Seals the joint between two housings of a brush motor that works in spray.

- Both housings are lengths of aluminium tube, 80 × 70 mm outside, 4 mm wall, outer corners of 5 mm radius. Their sawn ends face each other.
- Each is screwed to the same plate, which fixes the gap between the ends at 2 mm. No screw pulls the joint together.
- A gearbox 60 mm wide reaches through the joint, flat on one inner wall of the tube and 1 mm from two others.
- IP65, sun and frost.
- The second housing is slid into place after the first, with the seal already there.
- Yearly need: 400.

Nothing clamps this joint, so the seal must fill a gap that is simply there, and push back gently enough not to shift the housings. A solid rubber ring would be too stiff for that and would need truer tube ends than a saw gives. Closed-cell foam takes up the unevenness and doesn't soak up water.

I make it 3 mm thick, so the 2 mm gap squeezes it by a third. Its outline copies the tube's end exactly: 80 × 70 mm with a 4 mm band. Any wider inward and it would foul the gearbox.

It is cut in one piece from self-adhesive sheet with a steel-rule die, which is cheap to make, so there is no butt joint to leak. The adhesive holds it on the first housing while the second slides up.

CAD program (OpenSCAD, mm):

```openscad
// Case gasket.

$fn = 96;

// housings of the roller's gear motor
CASE_W = 80;
CASE_H = 70;
CASE_T = 4;
CASE_R = 5;
SEAL_T = 3;

module rounded_rectangle(w, h, r) {
    offset(r = r)
        square([w - 2 * r, h - 2 * r], center = true);
}

module case_section() {
    translate([0, CASE_W / 2])
        difference() {
            rounded_rectangle(CASE_H, CASE_W, CASE_R);
            rounded_rectangle(CASE_H - 2 * CASE_T, CASE_W - 2 * CASE_T, CASE_R - CASE_T);
        }
}

module gasket() {
    rotate([90, 0, 90])
        linear_extrude(height = SEAL_T)
            case_section();
}

gasket();
```
